We need the bar that the owner's fingers close round when lifting a 2 kg mantel clock: 10,000 a year.

It joins two bent arms of 4 mm brass rod. Measured from the middle of the bar, the arms' straight ends lie on its axis, reach inward to 16.9 mm on each side, and start to bend at 26.9 mm. The joint must be permanent and hidden.

The arms pivot in posts, with their far ends 81.4 mm apart. The pivot axis is 22.5 mm from the bar's axis and 6 mm above the clock's flat cover. The handle must fold at least 90° to front and back, and then rest on the cover.

Load: 45 N upward anywhere along the bar. It is handled weekly, indoors, and should match a polished brass case.

Folding sets the thickness. With the pivot 6 mm above the cover, a bar of 12 mm would touch at exactly 90°. At 10 mm it goes on to 92.5° before it rests.

The length is 49 mm, enough for two or three fingers. Its ends stop 2.4 mm short of the arms' bends, so only straight rod enters the bar.

Each end has a 4.1 mm socket, 8 mm deep, which takes 7.6 mm of rod and leaves 0.05 mm all round for soft solder. The load pulls across the rod, so the socket's 2.95 mm wall carries it and not the solder. The thinnest section is 8.4 mm, at the grooves described below; 45 N over one of them gives 26.5 × 33.4/58 = 15 MPa.

It is turned from drawn free-cutting brass, polished and lacquered. Two round grooves, 0.8 mm deep and 7.3 mm either side of the middle, decorate it; they lie clear of the sockets. Ends are chamfered 0.5 mm for the fingers.

CAD program (CadQuery, mm):

```python
"""Grip."""

import cadquery as cq

GRIP_D, GRIP_L, GRIP_GROOVE, GRIP_COVE, GRIP_COVE_DEPTH = 10, 49, 7.3, 1.5, 0.8
GRIP_BORE, GRIP_SOCKET = 4.1, 8


def drilled(d, depth):
    """What a blind hole takes away along +z, with the drill's point."""
    return (
        cq.Workplane("XZ")
        .polyline([(0, 0), (d / 2, 0), (d / 2, depth), (0, depth + 0.3 * d)])
        .close()
        .revolve(360, (0, 0, 0), (0, 1, 0))
    )


coves = (
    cq.Workplane("XZ")
    .pushPoints([(GRIP_D / 2 + GRIP_COVE - GRIP_COVE_DEPTH, z) for z in (-GRIP_GROOVE, GRIP_GROOVE)])
    .circle(GRIP_COVE)
    .revolve(360, (0, 0, 0), (0, 1, 0))
)
socket = drilled(GRIP_BORE, GRIP_SOCKET).translate((0, 0, -GRIP_L / 2))

result = (
    cq.Workplane("XY")
    .cylinder(GRIP_L, GRIP_D / 2)
    .edges("%CIRCLE")
    .chamfer(0.5)
    .cut(coves)
    .cut(socket)
    .cut(socket.rotate((0, 0, 0), (1, 0, 0), 180))
)
```
